The piston of a hand pump lifts water on the upstroke and lets it through on the downstroke. Heights are from its lower face.

- Cylinder bore 28.55 mm, stroke 260 mm, 60 cycles a minute.
- Seal: an O-ring, 22 × 3.5 mm.
- Valve: a loose 14 mm bronze ball that lifts 5 mm. On the downstroke 333 mL/s must pass and reach the space round the rod.
- Rod end: M16 × 1 stud, 13 mm long, below a 19 mm collar that rests on the piston's top. The stud's end face limits the ball's lift, and the ball goes in through the thread.
- At the end of the upstroke the piston's top strikes a shoulder with a 23 mm bore.
- Up to 5 bar and 150 N of pull, in water that may carry fine grit.
- 1,500 a year.

I turn it from free-cutting brass, with crown, ring groove, thread and valve seat in one chucking so that they share an axis.

The crown is 28.2 mm across and 12 mm high. Its groove is 22.8 mm at the root, which leaves 2.9 mm for the 3.5 mm ring, a squeeze of nearly a fifth. Above it the body narrows to 25 mm, so water leaving the ports can rise along the cylinder wall. That is still wide enough to land on the 23 mm shoulder.

The ball rests on a cone over an 11 mm throat, where 333 mL/s flows at 3.5 m/s. A 14.5 mm bore guides it. Four 8 mm ports have 200 mm², twice the throat.

The height follows from the ball. The throat is at 9 mm, the seated ball's top at 20.5 mm, then come 5 mm of lift and 13 mm of stud: 38.5 mm in all. A pin spanner in a port tightens the piston on the rod.

CAD program (FreeCAD, mm):

```python
"""Piston."""

import FreeCAD as App
import Part
from FreeCAD import Vector
from math import radians, tan

CHAMFER = 0.5
RECESS_W, RECESS_OVER = 4, 0.4  # run-out of inside threads
SEAT_D = 11
SEAT_ANGLE = 30
VALVE_D, CAGE_D, PORT_D, PORT_Z = 25, 14.5, 8, 7.5
SEAT_H = (CAGE_D - SEAT_D) / 2 / tan(radians(SEAT_ANGLE))
CYLINDER_D = 31.75
CYLINDER_WALL = 1.6
BORE = CYLINDER_D - 2 * CYLINDER_WALL
PISTON_D, PISTON_H, PISTON_CROWN, PISTON_SEAT, ROD_SOCKET = 28.2, 38.5, 12, 9, 15.5
END_D = 16
GROOVE_D = 22.8
GROOVE_W = 4.6


def barrel(d, z0, z1):
    """A cylinder on the z axis."""
    return Part.makeCylinder(d / 2, z1 - z0, Vector(0, 0, z0))


def socket(d, z0, z1):
    """An inside thread from z0 down, that ends in a run-out groove at z1."""
    return barrel(d, z1, z0).fuse(barrel(d + RECESS_OVER, z1, z1 + RECESS_W))


def sleeve(d, bore, length):
    return barrel(d, 0, length).cut(barrel(bore, 0, length))


def ball_cage(seat, top):
    """Throat, conical seat, a bore that guides the ball, and four ports."""
    throat = barrel(SEAT_D, 0, seat)
    cone = Part.makeCone(SEAT_D / 2, CAGE_D / 2, SEAT_H, Vector(0, 0, seat))
    guide = barrel(CAGE_D, seat + SEAT_H, top)
    port = Part.makeCylinder(PORT_D / 2, 2 * VALVE_D, Vector(0, -VALVE_D, seat + PORT_Z), Vector(0, 1, 0))
    ports = [port.rotated(Vector(0, 0, 0), Vector(0, 0, 1), a) for a in (-45, 45)]
    return throat.multiFuse([cone, guide] + ports)


crown = barrel(PISTON_D, 0, PISTON_CROWN)
rims = [e for e in crown.Edges if isinstance(e.Curve, Part.Circle)]
piston = crown.makeChamfer(CHAMFER, rims)
piston = piston.fuse(barrel(VALVE_D, 0, PISTON_H))
piston = piston.cut(sleeve(BORE, GROOVE_D, GROOVE_W).translated(Vector(0, 0, (PISTON_CROWN - GROOVE_W) / 2)))
piston = piston.cut(ball_cage(PISTON_SEAT, PISTON_H))
piston = piston.cut(socket(END_D, PISTON_H, PISTON_H - ROD_SOCKET))

result = piston.removeSplitter()
Part.show(result)
```
